Four batteries stand in a vehicle's hull and need one clamp to hold them down. Five clamps a year.

The datum is the middle of the group, at the batteries' tops. Each battery is 138 mm wide, 229 mm long and 208 mm high, and weighs 17 kg. They stand two by two with 20 mm gaps. The poles, 16 mm across, are 124 mm either side of the centreline. Two M8 tie rods come up through the long gap, 120 mm ahead of and behind the datum.

The clamp also carries five electric units in a row. Their lengths along the row are 28, 56, 44, 80 and 45 mm, and each is held by two M5 screws across the row, at 64, 70, 94, 54 and 90 mm spacing. The widest base is 108 mm. There is 170 mm of height above the batteries.

Allow for bumps of 2 g upward, 1.3 kN in all. The hull is closed but can be damp.

A flat plate over the long gap can press on all four batteries and be the units' floor too. I use 6 mm S235, laser-cut, tapped and zinc-plated. The outline needs no folds.

It is 110 mm wide, so it lies on 45 mm of each battery, carries the 108 mm base, and stays 61 mm from the poles. Its length is 360 mm, shifted 10 mm to one end, because the units and the two tie-rod nuts do not divide evenly about the middle. One unit sits outside each nut and three sit between them.

The plate ends 24 mm short of each battery's middle, so in a bump a battery pries against it, with its inner bottom edge on the floor. The middle is 69 mm from that edge and the plate's side 45 mm, so the plate must hold 1.3 x 69 / 45 = 2.0 kN. If that were spread over the plate, the 240 mm between the rods would bend by at most 40 N m. Across a section with two screw holes that is about 67 MPa. Crosswise, each battery lifts the plate's side with 0.5 kN, 55 mm from the rods: 27.5 N m, or about 45 MPa in a strip 110 mm wide with the rod's hole in it. S235 yields at 235 MPa, so 6 mm holds.

The tie rods pass through 9 mm holes. The units' M5 screws go into threads in the plate: 6 mm of steel is enough, and no nut could be reached on the batteries' side.

The model, in CadQuery:

```python
"""Battery clamp."""

import cadquery as cq

CLEARANCE = {2.5: 2.9, 3: 3.4, 4: 4.5, 5: 5.5, 6: 6.6, 8: 9, 10: 11, 12: 13.5}
TIE_BOLT_Y = 120
CLAMP_T = 6
CLAMP_SIZE = (110, 360)
CLAMP_Y = 10
UNITS = {  # length, width, height
    "Vehicle controller": (150, 140, 45), "Computer": (150, 110, 60), "Radio": (60, 90, 30), "Converter": (60, 100, 35), "Contactor": (56, 56, 70), "Pack fuse": (30, 60, 30),
    "Main fuse": (40, 80, 32), "Precharge resistor": (50, 28, 16), "Shunt regulator": (80, 44, 30), "Safety relay": (76, 45, 111)}
CLAMP_UNITS = {"Precharge resistor": -153, "Contactor": -78, "Shunt regulator": -25, "Main fuse": 40, "Safety relay": 162}  # y on the batteries' clamp
UNIT_EAR = 14

CLAMP_SCREWS = [(side * (UNITS[name][0] + UNIT_EAR) / 2, y) for name, y in CLAMP_UNITS.items() for side in (-1, 1)]

clamp = (
    cq.Workplane("XY")
    .center(0, CLAMP_Y)
    .rect(*CLAMP_SIZE)
    .extrude(CLAMP_T)
    .edges("|Z")
    .fillet(6)
    .faces(">Z")
    .workplane(origin=(0, 0, CLAMP_T))
    .pushPoints([(0, -TIE_BOLT_Y), (0, TIE_BOLT_Y)])
    .hole(CLEARANCE[8])
    .faces(">Z")
    .workplane(origin=(0, 0, CLAMP_T))
    .pushPoints(CLAMP_SCREWS)
    .hole(5)
)

result = clamp
```
